- Shuts the rear end of a robot's tubular upper arm.
- The tube's end face is flat, 84 mm outside and 75 mm inside. Datum: the tube's axis in that face.
- Four M3 threads stand on a 75 mm circle, 90° apart, in bosses.
- A loose coil of cables lies directly behind the face and moves as the wrist rolls; nothing may reach in and chafe it.
- Fitters take it off to reach the motor and the coil.
- It carries no load. Spatter and grinding dust strike it from outside.
- 300 a year are needed.

The cables start right behind the face, so anything with a spigot or a rim inside is out. That leaves a flat disc.

I cut it by laser from 5052 sheet, 1.52 mm thick: metal, because spatter would burn into a plastic cap. The disc is 84 mm, flush with the tube, so it neither catches nor leaves the joint bare. The four holes are 3.4 mm for M3 screws.

With screws every 59 mm round the circle, the sheet lies down on the machined face without a gasket groove. Tumbling rounds the edge before painting, on the inside too, where a cable might touch it while the lid is being fitted.

CAD program (FreeCAD, mm):

```python
"""Lid."""

import math

import FreeCAD as App
import Part
from FreeCAD import Vector

SHEET = 1.52
CLEAR = {3: 3.4, 4: 4.5, 5: 5.5, 6: 6.6, 8: 9}
TUBE_R = 42
LID_PCD = 75


def polar(r, degrees, centre=(0, 0)):
    return centre[0] + r * math.cos(math.radians(degrees)), centre[1] + r * math.sin(math.radians(degrees))


def ring_of(pcd, n, start=0):
    return [polar(pcd / 2, start + 360 * k / n) for k in range(n)]


def make_lid():
    lid = Part.makeCylinder(TUBE_R, SHEET)
    holes = [Part.makeCylinder(CLEAR[3] / 2, SHEET + 2, Vector(x, y, -1)) for x, y in ring_of(LID_PCD, 4)]
    return lid.cut(holes)


result = make_lid()
Part.show(result)
```
